- Function: join a robot's last wrist drive to its tool, and hold the tool's socket, two lamps and a camera.
- Datum: the wrist's centre; x along the tool, z up.
- Drive output: faces down at z −43; 20 mm spigot, four M4 threads on a 30 mm circle at 45°, 4 mm dowel at x −15. A 3 mm cable leaves its middle.
- Tool face: at x 72, to ISO 9409-1-31.5-4-M5, with a 20 × 5 mm recess and a 5 mm dowel on top. A thin lead must reach the tool's middle.
- M8 socket: 12 mm press-in body at x 64, pointing down.
- Lamps: 8 mm, one on each side at x 64, z −22.
- Camera foot: on a plane at z 33, two M3 screws at x 63, y ±7.
- At full yaw the forearm's cheeks reach x 59.4 near y ±22, above z −17.
- Peak moment: 37 N m.
- 120 a year.

The output faces down and the tool looks forward, so the bracket is an angle: a 10 mm foot under the drive and a 16 mm flange at the tool. The flange takes M5 threads 10 mm deep.

The foot is weakest where cable groove and lid threads cross it. About 680 mm³ of section modulus remains, so 37 N m gives roughly 54 MPa, well within 6061.

The cable lies in a groove, 7 mm wide and 5 mm deep, in the foot's underside, which a lid can close. It passes beside the socket through a 7 mm hole to the lamps' cross bore, and comes down to the terminals from above. A 6 mm hole through the flange serves tools with a lead in the middle.

At full yaw the cheeks would hit the flange's back, so two scoops, 4.2 mm deep, clear them by 0.8 mm. The rim has two spare M5 threads.

It is milled from one block, which keeps the tool face square to the output.

The part in build123d (millimetres):

```python
"""Hand bracket."""

import math
from dataclasses import dataclass
from functools import cache
from build123d import *

LEFT, RIGHT = -1, 1
SIDES = (LEFT, RIGHT)
DOWN = (Align.CENTER, Align.CENTER, Align.MAX)
X, Y, Z = Vector(1, 0, 0), Vector(0, 1, 0), Vector(0, 0, 1)


def frame(origin=(0, 0, 0), x=(1, 0, 0), z=(0, 0, 1)):
    return Location(Plane(origin, x_dir=x, z_dir=z))


def polar(r, angle):
    return r * math.cos(math.radians(angle)), r * math.sin(math.radians(angle))


PITCH = {2: 0.4, 2.5: 0.45, 3: 0.5, 4: 0.7, 5: 0.8, 6: 1, 8: 1.25, 10: 1.5}
CORE = {2: 1.6, 2.5: 2.05, 3: 2.5, 4: 3.3, 5: 4.2, 6: 5, 8: 6.8, 10: 8.5}  # tap drills
CLEAR = {2: 2.4, 2.5: 2.9, 3: 3.4, 4: 4.5, 5: 5.5, 6: 6.6, 8: 9, 10: 11}
COUNTERBORE = {2.5: 5.2, 3: 6.2, 4: 7.8, 5: 9.5, 6: 11, 8: 14}
LEAD_IN = 0.5
PRESS = 0.03
K5 = 0.01
COVER_TAP = 6
DOWELS = {3: 8, 4: 10, 5: 12, 6: 16}  # ISO 2338: the length of each diameter, half of which is pressed in
FLIP = Rot(180, 0, 0)


def at(x, y, z, axis=(0, 0, 1)):
    """A place on a face, with the axis pointing out of the material."""
    return Location(Plane((x, y, z), z_dir=axis))


def circle_of(count, pcd, start=None):
    """Bolt circles straddle their x axis."""
    return [Pos(*polar(pcd / 2, (180 / count if start is None else start) + k * 360 / count)) for k in range(count)]


def plain_holes(places, d, depth, mode=Mode.SUBTRACT):
    with Locations(*places):
        Cylinder(d / 2, depth, align=DOWN, mode=mode)


def tapped_holes(places, m, depth, through=False):
    plain_holes(places, m, depth)
    if not through:
        plain_holes(places, CORE[m], depth + round(2 * PITCH[m] + 0.4, 0))


def screw_holes(places, m, depth, sink=0.0):
    plain_holes(places, CLEAR[m], depth)
    if sink:
        plain_holes(places, COUNTERBORE[m], sink)


def fitted_holes(places, d, depth):
    """A reamed or bored seat with its lead-in."""
    plain_holes(places, d, depth)
    with Locations(*places):
        Cone(d / 2, d / 2 + LEAD_IN, LEAD_IN, align=DOWN, mode=Mode.SUBTRACT)


def dowel_holes(places, d, t=math.inf):
    """Reamed for a dowel. Without t it is pressed in; with t it slides into a piece of that thickness."""
    bore, depth = (d - PRESS / 2, DOWELS[d] / 2) if t == math.inf else (d, t if t <= DOWELS[d] else DOWELS[d] / 2 + 1)
    fitted_holes(places, bore, depth)
    if depth < t:
        plain_holes(places, d - 0.2, depth + 1.5)


def drum(d, z, centre=(0, 0), mode=Mode.ADD):
    plain_holes([Pos(*centre, max(z))], d, abs(z[1] - z[0]), mode)


SHIELD_PILOT = 1.5
BRAKE_FLANGE = 1.5
SENSOR_GAP = 2.2
RING_T = 1.5
POST_ANGLES = (90, 210, 330)
MOTOR_ANGLE = 270
CLOCK_ANGLE = 180


@dataclass(frozen=True)
class Core:
    """What lies round the axis, and is the same in several modules."""
    spigot: float  # the output's pilot
    tube: tuple  # outside, rear end, bore
    shaft: tuple  # journals, ends, bore
    bearing: tuple
    grip: float  # interference of the front bearing in the shield: what the aluminium grows more than the ring in 50 K
    spring: tuple  # outside, bore, strip, fitted height
    bush: float  # outside of the tube's rear bush
    track: float  # width of a magnet ring

    @property
    def hub(self):
        """Wave generator and brake hub are bored to press on the shaft's ends."""
        return self.shaft[1] + K5 - PRESS

    @property
    def flats(self):
        """Of the brake's hub."""
        return self.shaft[1] + 3

    @property
    def tracks(self):
        """Outer radii of the output's and the motor's magnet ring."""
        return self.bush / 2 + self.track, self.bush / 2 + 2 * self.track + 0.5


@dataclass(frozen=True)
class Module:
    name: str
    core: Core
    size: int  # of the strain wave gear: its pitch circle in tenths of an inch
    ratio: int
    d: float
    length: float
    gear: float  # length of the reducer's case
    out: float  # height of the output face
    spline: float  # width of the circular spline
    race: float  # thickness of the output; the flexspline's cup takes the rest of the reducer
    pilot: float
    face: float  # diameter of the output
    ties: tuple  # screws of the case: count, thread, circle, tapped depth
    bolts: tuple  # screws of the output
    pins: tuple  # dowels: that of the output, those of the case, and their angles
    motor: tuple  # outside, stack, length over the windings, stator bore, rotor bore
    seat: float  # the shield's diameter
    chamber: float  # bore round brake and board
    board: float  # diameter of both
    post: tuple  # standoffs: thread, length, stud, across flats, radius
    notch: tuple  # cable entry: width, depth
    grooves: tuple  # count, depth
    lead: float  # diameter of the motor lead
    phases: tuple  # its wires' holes in the board: pitch, diameter
    shares: tuple = ("", ())  # another module, and the parts that it takes from that

    def piece(self, part):
        return f"{self.shares[0] if part.startswith(self.shares[1]) else self.name} {part}"

    @property
    def pilot_top(self):
        return min(self.out - 1, PLATE_T)

    @property
    def cup_rim(self):
        return SHIELD_PILOT + 0.5 - self.gear

    @property
    def stack_top(self):
        """Both bearings lie inside the windings' ends."""
        return -self.gear - self.core.bearing[2] - 2.5

    @property
    def stack_end(self):
        return self.stack_top - self.motor[1]

    @property
    def rear_bearing(self):
        return self.stack_end - 2.5 - self.core.bearing[2]

    @property
    def wall_top(self):
        return self.stack_end - (self.motor[2] - self.motor[1]) / 2 - 1

    @property
    def wall_end(self):
        return self.rear_bearing - self.core.spring[3] - 2

    @property
    def board_top(self):
        return self.wall_end - BRAKE_FLANGE - self.post[1]

    @property
    def ring_end(self):
        return self.board_top + SENSOR_GAP

    @property
    def shaft_end(self):
        return self.ring_end + RING_T + 1

    def tie_places(self):
        return circle_of(self.ties[0], self.ties[2])

    def bolt_places(self):
        return circle_of(self.bolts[0], self.bolts[2])

    def output_pin(self):
        return Pos(*polar(self.bolts[2] / 2, CLOCK_ANGLE))

    def front_pin(self):
        return Pos(*polar(self.ties[2] / 2, CLOCK_ANGLE))

    def rear_pins(self):
        """They are spaced unevenly, so that the module goes on one way only."""
        return [Pos(*polar(self.ties[2] / 2, a), -self.length) for a in self.pins[2]]

    def post_places(self):
        return [Pos(*polar(self.post[4], a)) for a in POST_ANGLES]

    def lead_place(self):
        return Pos(*polar(self.post[4], MOTOR_ANGLE))


SMALL = Core(spigot=20, tube=(15, 14, 12), shaft=(20, 19, 16.5), bearing=(20, 27, 4), grip=0.015, spring=(26.8, 23.4, 0.2, 1), bush=16, track=4)
CORE_PARTS = ("rotor bearing", "wave spring", "inner seal", "tube bush", "motor encoder ring", "output encoder ring")
WRIST = Module("Wrist", SMALL, 17, 100, d=62, length=69, gear=23, out=4, spline=7, race=12, pilot=48, face=40, ties=(4, 3, 56, 8), bolts=(4, 4, 30, 8), pins=(4, 3, (90, 285)),
               motor=(50, 8, 16, 35, 26), seat=51.5, chamber=50, board=48.5, post=(2.5, 12, 6, 5, 20), notch=(8, 11), grooves=(3, 2), lead=2.5, phases=(5, 0.9), shares=("Arm", CORE_PARTS))


def flange_holes(m, outside, t, sink):
    """A face that a module's output drives; outside: the face under the screws, with the output's x."""
    fitted_holes([outside * Pos(0, 0, -t) * FLIP], m.core.spigot, t)
    screw_holes([outside * p for p in m.bolt_places()], m.bolts[1], t, sink)
    dowel_holes([outside * Pos(0, 0, -t) * m.output_pin() * FLIP], m.pins[0], t)


PLATE_T = 10
CROSS_DROP = 39
HAND_Z, HAND_R, HAND_STEM, HAND_SINK, FLANGE_X, FLANGE_R, FLANGE_TOP = (-CROSS_DROP - WRIST.out - 10, -CROSS_DROP - WRIST.out), 30, 24, 5, (56, 72), 35, 33
ISO_PCD, ISO_RECESS, ISO_DOWEL = 31.5, (20, 5), 5  # ISO 9409-1-31.5-4-M5
SOCKET_X = 64
SOCKET_D = 12
LAMP_Z = -22
LAMP_D = 8
RISER_X = 44
GROOVE = (7, 5)
LID_SCREWS = (36, 14)
BYPASS_Y, BYPASS_D = 11, 7  # the lead's way past the socket, up to the lamps and the socket's terminals
YAW_SCOOP = (22, 4.2, 22.5, -17)  # behind the flange, for the forearm's cheeks at full yaw: diameter, depth, y, floor
TOOL_BORE = 6
RIM_TAP_ANGLE = 45  # tapped holes in the flange's rim, for a guard or a hose clip
CAMERA_FEET = (63, 7)
HAND_FLANGE, TOOL_FACE = frame((0, 0, HAND_Z[0]), X, -Z), frame((FLANGE_X[1], 0, 0), Z, X)
DOWEL_PLACE = Pos(ISO_PCD / 2, 0)


def lid_screws():
    return [at(LID_SCREWS[0], s * LID_SCREWS[1], HAND_Z[0], -Z) for s in SIDES]


def camera_feet():
    return [Pos(CAMERA_FEET[0], s * CAMERA_FEET[1], FLANGE_TOP) for s in SIDES]


def rim_taps():
    return [Rot(s * RIM_TAP_ANGLE, 0, 0) * Pos(SOCKET_X, 0, FLANGE_R) for s in SIDES]


def hand_outline():
    with BuildSketch(mode=Mode.PRIVATE) as outline:
        Circle(HAND_R)
        Polygon(polar(HAND_R, -84), (FLANGE_X[0], -HAND_STEM), (FLANGE_X[1], -HAND_STEM), (FLANGE_X[1], HAND_STEM), (FLANGE_X[0], HAND_STEM), polar(HAND_R, 84), align=None)
    return outline.sketch


@cache
def make_hand_bracket():
    t = HAND_Z[1] - HAND_Z[0]
    with BuildPart() as bracket:
        extrude(Pos(0, 0, HAND_Z[0]) * hand_outline(), t)
        with BuildSketch(Plane.YZ.offset(FLANGE_X[0])):
            Circle(FLANGE_R)
            Polygon(polar(FLANGE_R, 205), (-HAND_STEM, HAND_Z[1]), (HAND_STEM, HAND_Z[1]), polar(FLANGE_R, 335), align=None)
            with Locations((0, FLANGE_TOP)):
                Rectangle(2 * FLANGE_R, FLANGE_R, align=(Align.CENTER, Align.MIN), mode=Mode.SUBTRACT)
        extrude(amount=FLANGE_X[1] - FLANGE_X[0])
        for s in SIDES:
            drum(YAW_SCOOP[0], (YAW_SCOOP[3], FLANGE_TOP), (FLANGE_X[0] + YAW_SCOOP[1] - YAW_SCOOP[0] / 2, s * YAW_SCOOP[2]), Mode.SUBTRACT)
        flange_holes(WRIST, HAND_FLANGE, t, HAND_SINK)
        with BuildSketch(Plane.XY.offset(HAND_Z[0])):
            for start, end in ((Vector(), Vector(RISER_X, 0)), (Vector(RISER_X, 0), Vector(SOCKET_X - 9, BYPASS_Y)), (Vector(SOCKET_X - 9, BYPASS_Y), Vector(SOCKET_X, BYPASS_Y))):
                SlotCenterPoint((start + end) / 2, end, GROOVE[0])
        extrude(amount=GROOVE[1], mode=Mode.SUBTRACT)
        plain_holes([at(RISER_X, 0, HAND_Z[0], -Z)], BYPASS_D, t)
        plain_holes([at(SOCKET_X, BYPASS_Y, HAND_Z[0], -Z)], BYPASS_D, LAMP_Z - HAND_Z[0])
        plain_holes([at(SOCKET_X, 0, HAND_Z[0], -Z)], SOCKET_D, LAMP_Z + 5 - HAND_Z[0])
        plain_holes([at(SOCKET_X, FLANGE_R, LAMP_Z, Y)], LAMP_D, 2 * FLANGE_R)
        fitted_holes([TOOL_FACE], *ISO_RECESS)
        plain_holes([TOOL_FACE], TOOL_BORE, FLANGE_X[1] - FLANGE_X[0])
        tapped_holes([TOOL_FACE * p for p in circle_of(4, ISO_PCD)], 5, 10)
        fitted_holes([TOOL_FACE * DOWEL_PLACE], ISO_DOWEL - PRESS / 2, 6)
        plain_holes([TOOL_FACE * DOWEL_PLACE], ISO_DOWEL - 0.2, 7.5)
        tapped_holes(lid_screws(), 3, t, through=True)
        tapped_holes(camera_feet(), 3, COVER_TAP + 1)
        tapped_holes(rim_taps(), 5, 6)
    return bracket.part


result = make_hand_bracket()
```
